A strain-wave reducer's input hub slides onto a keyed motor shaft. Something must keep it from creeping off the end.

1. The hub's bore is 14 mm, opening to 14.8 mm at its end face. That face stands 0.5 mm beyond the shaft's end when the hub's other end rests against the shaft's shoulder.
2. The shaft has a central M4 thread, 13 mm deep. The screw has a 7 mm head, is set in threadlocker and is tightened to no more than 1 kN.
3. In one of the robot's two joints, the hub's end lies in a recess 24 mm across and 4.5 mm deep, which turns with it. The screw's head may stand out of it.
4. Axial thrust is up to 150 N either way.
5. It runs in grease at up to 5,000 rpm.
6. There are two in each robot, so 3,000 a year.

A flat disc does this: the screw pulls it against the hub, and the 0.5 mm step ensures that it clamps the hub and not the shaft.

The disc is 22 mm across. That leaves 1 mm all round in the 24 mm recess and a 3.6 mm wide land on the hub's face. The hole is 4.5 mm, so the disc can shift only 0.25 mm off centre.

Thickness comes from bending between the screw's head and the edge of the hub's bore. At 2 mm and the full 1 kN, the stress across the disc is about 120 MPa, just inside what DC01 bears. At 1 mm it would be four times that, and the disc would dish. The thrust itself is far smaller.

It is laser cut from sheet and zinc plated, with no machining.

The model, in build123d:

```python
"""Generator washer."""

from build123d import *

CUT = Mode.SUBTRACT
PITCH = {3: 0.5, 4: 0.7, 5: 0.8, 6: 1, 8: 1.25, 10: 1.5, 12: 1, 16: 1, 20: 1, 32: 1.5}
SHEET = 2


def drill(table):
    for holes in table.values():
        cuts = [(holes.d, holes.depth)] + [(holes.head, holes.sunk)] * bool(holes.head)
        if holes.kind == "blind":
            cuts.append((holes.d - PITCH[holes.d], holes.depth + 2.5 * PITCH[holes.d]))
        with Locations(*[Plane(spot, z_dir=holes.way) for spot in holes.spots]):
            for d, depth in cuts:
                Cylinder(d / 2, depth, align=(Align.CENTER, Align.CENTER, Align.MIN), mode=CUT)


def discs(d, spots=((0, 0),)):
    with BuildSketch() as outline:
        with Locations(*spots):
            Circle(d / 2)
    return outline.sketch


def plate(outline, thickness, *openings, holes=None):
    with BuildPart() as part:
        with BuildSketch():
            add(outline)
            for opening in openings:
                add(opening, mode=CUT)
        extrude(amount=thickness)
        drill(holes or {})
    return part.part


result = plate(discs(22), SHEET, discs(4.5))
```
